A load deck of 1200 x 800 mm, with a 3 mm steel plate on top, needs a stiff member along each long edge. It meets 28.6 mm square end members at right angles, flush at the outer corners, and three ribs of the same depth butt against its inner face at -398, -70 and 258 mm from mid-length. The deck is held up through the ribs and the far end member, so the first end overhangs: one foot of a machine, 1.23 kN, may stand on that corner, 187 mm beyond the nearest rib. The edge is knocked in use and rained on. 600 a year are wanted.

The overhanging corner sets the section. A 28.6 mm square tube with 2 mm walls has a section modulus of about 1670 mm³, so 1230 N at 187 mm gives 138 MPa, against 235 for S235, without counting the plate. The depth also matches the ribs and end members, so the plate lies flat on all of them.

Sawn stock needs little more than length and ends. Both ends are mitred at 45 degrees, with the 1200 mm face outward. The corner then closes with one weld, and no open tube is left to collect water or catch a leg.

Once welded all round, the tube is a sealed chamber, and hot air would blow through the last of the weld. A 4 mm vent in the underside, 150 mm from the middle, lets it out.

CAD program (build123d, mm):

```python
"""Deck side tube. Z runs along it from mid-length, Y is up and +X faces outward."""

from build123d import *

TUBE_WALL = 2
TUBE_R = 3
DECK_L = 1200
DECK_TUBE = 28.575
VENT_D, VENT_PLACE = 4, 1 / 8  # of a tube's length, from its middle
BOSS_HOLE = 19.5
PLUG_WELD_D = 12
SIDES = (-1, 1)


def square_tube(size, wall, length):
    """Along Z, about its middle."""
    with BuildPart() as tube:
        with BuildSketch():
            RectangleRounded(size, size, TUBE_R)
            RectangleRounded(size - 2 * wall, size - 2 * wall, TUBE_R - wall, mode=Mode.SUBTRACT)
        extrude(amount=length / 2, both=True)
    return tube.part


length = DECK_L
mitred = True
bosses = ()
wall = TUBE_WALL

blank = square_tube(DECK_TUBE, wall, length)
with BuildPart() as tube:
    add(blank)
    if mitred:
        for end in SIDES:
            split(bisect_by=Plane((0, 0, end * (length - DECK_TUBE) / 2), z_dir=(1, 0, -end)))
    with Locations(Plane.XZ.offset(DECK_TUBE / 2)):
        with Locations((0, length * VENT_PLACE)):
            Hole(VENT_D / 2, 2 * wall)
        for x in bosses:
            with Locations((0, x)):
                CounterBoreHole(PLUG_WELD_D / 2, BOSS_HOLE / 2, 2 * wall, DECK_TUBE)

result = tube.part
```
